A technician's finger unlatches a pluggable module and pulls it out with this handle. Take the handle's own hinge axis as datum.

The hinge is a pair of notches 1.0 wide, 3.2 to 4.95 each side of centre. The nose rises 9.4 above the axis, ends 2.3 in front of it and is 13.6 wide; stay within that width. Its front top edge is rounded 0.3. The port's opening in the nose's face reaches 5.6 to the right. Shut, a soft sleeve of 2.0 outside diameter, 10.3 long, lies on the nose's top straight above the axis.

The handle swings forward 90 degrees, onto shoulders 0.45 behind the axis, 5.15 to 6.8 each side. On the way it must tip a latch lever by 10 degrees, after at least 10 degrees of idle swing. The lever pivots 9.9 behind and 0.2 above the axis. Its 2.0 wide ramp passes 0.73 above the axis and falls forward at 40 degrees.

Extraction takes 12.5 N. Quantity: 100,000 a year.

One piece of wire can be hinge, crank, legs and grip, so the handle is formed on a wire former from 0.9 mm spring-hard stainless 304, all but its last bend in one run. The wire runs in the 1.0 notches with 0.1 play.

The legs stand at 6.35 each side. Their outer faces are flush with the nose and their inner faces, at 5.9, clear the port. They run up the nose's face, 2.75 in front of the axis, which just holds two bends of 1.35 radius. The top turns back over the nose, 10.4 above the axis, and the wire's ends meet inside the sleeve. The sleeve is threaded onto one end first, and the last bend then leads the other end into it.

Shut, the sleeve's underside is 9.4 from the axis, but the nose's rounded front edge reaches 9.6. The wire springs 0.2 to let the sleeve over that edge. At worst the edge bears on the sleeve's ends, close to the legs, and little but their 2.75 offset gives: about 0.015 mm a newton. That takes up to 13 N a leg, more than the pull below, and bends the wire by 37 N·mm, or about 520 MPa. Spring-hard wire, with a tensile strength above 1,500 MPa, stands it.

The lower bar has a crank of 1.2 throw, set 29 degrees above forward. It meets the ramp after 12 degrees and has dropped 1.6 mm at full swing.

In a 12.5 N pull each leg takes 6.25 N, offset 2.75 one way and about 3.8 the other. That is 29 N·mm, or about 410 MPa, which soft wire would not stand.

CAD program (OpenSCAD, mm):

```openscad
// Bail.

$fn = 96;

HEIGHT = 8.55;
NOSE_L = 15.6;
NOSE_TOP = HEIGHT;
WIRE = 0.9;
WIRE_R = 1.35;
BAIL_X = 6.35;
BAIL_Y = 13.3;
GRIP_D = 2.0;
BAIL_Z = -0.85;
BAIL_H = NOSE_TOP + GRIP_D / 2 - BAIL_Z;
CRANK = 1.2;
CRANK_RISE = 29;
CRANK_X = 1.3;

// The wire's corners about its pivot; both ends meet inside the grip sleeve.
function bail_path() =
    let (
        reach = NOSE_L + WIRE / 2 - BAIL_Y,
        half = [
            [0.05, 0, BAIL_H],
            [BAIL_X, 0, BAIL_H],
            [BAIL_X, reach, BAIL_H],
            [BAIL_X, reach, 0],
            [BAIL_X, 0, 0],
            [CRANK_X + CRANK, 0, 0],
            [CRANK_X, CRANK * cos(CRANK_RISE), CRANK * sin(CRANK_RISE)]
        ]
    )
    concat(half, [for (i = [len(half) - 1 : -1 : 0]) [-half[i][0], half[i][1], half[i][2]]]);

function unit(v) = v / norm(v);

// Stations [point, direction] along the bend of radius r at corner p.
function bend(before, p, after, r) =
    let (
        a = unit(before - p),
        b = unit(after - p),
        turn = acos(-(a * b)),
        start = p + a * r * tan(turn / 2),
        centre = p + unit(a + b) * r / cos(turn / 2),
        n = unit(centre - start),
        steps = ceil($fn * turn / 360)
    )
    [for (i = [0 : steps])
        let (t = turn * i / steps)
        [start - a * r * sin(t) + n * r * (1 - cos(t)), n * sin(t) - a * cos(t)]];

// Stations along the whole wire, with every corner rounded.
function rounded(pts, r) =
    let (last = len(pts) - 1)
    concat(
        [[pts[0], unit(pts[1] - pts[0])]],
        [for (i = [1 : last - 1]) each bend(pts[i - 1], pts[i], pts[i + 1], r)],
        [[pts[last], unit(pts[last] - pts[last - 1])]]
    );

// Side vectors of the section, carried along the stations without twist.
function sides(stations, u, i = 0) =
    i == len(stations) - 1 ? [u] :
    let (
        t0 = stations[i][1],
        t1 = stations[i + 1][1],
        next = u - (t0 + t1) * (u * t1) / (1 + t0 * t1)
    )
    concat([u], sides(stations, unit(next), i + 1));

// Round wire of diameter d; u is square to its first stretch.
module wire(pts, d, r, u) {
    stations = rounded(pts, r);
    us = sides(stations, u);
    n = $fn;
    last = len(stations) - 1;

    points = [for (k = [0 : last])
        let (v = cross(stations[k][1], us[k]))
        for (i = [0 : n - 1])
            let (a = 360 * i / n)
            stations[k][0] + (us[k] * cos(a) + v * sin(a)) * d / 2];

    faces = concat(
        [[for (i = [0 : n - 1]) i]],
        [for (k = [0 : last - 1], i = [0 : n - 1])
            let (j = (i + 1) % n)
            [k * n + i, (k + 1) * n + i, (k + 1) * n + j, k * n + j]],
        [[for (i = [n - 1 : -1 : 0]) last * n + i]]
    );

    polyhedron(points = points, faces = faces, convexity = 6);
}

module bail() {
    wire(bail_path(), WIRE, WIRE_R, [0, 1, 0]);
}

bail();
```
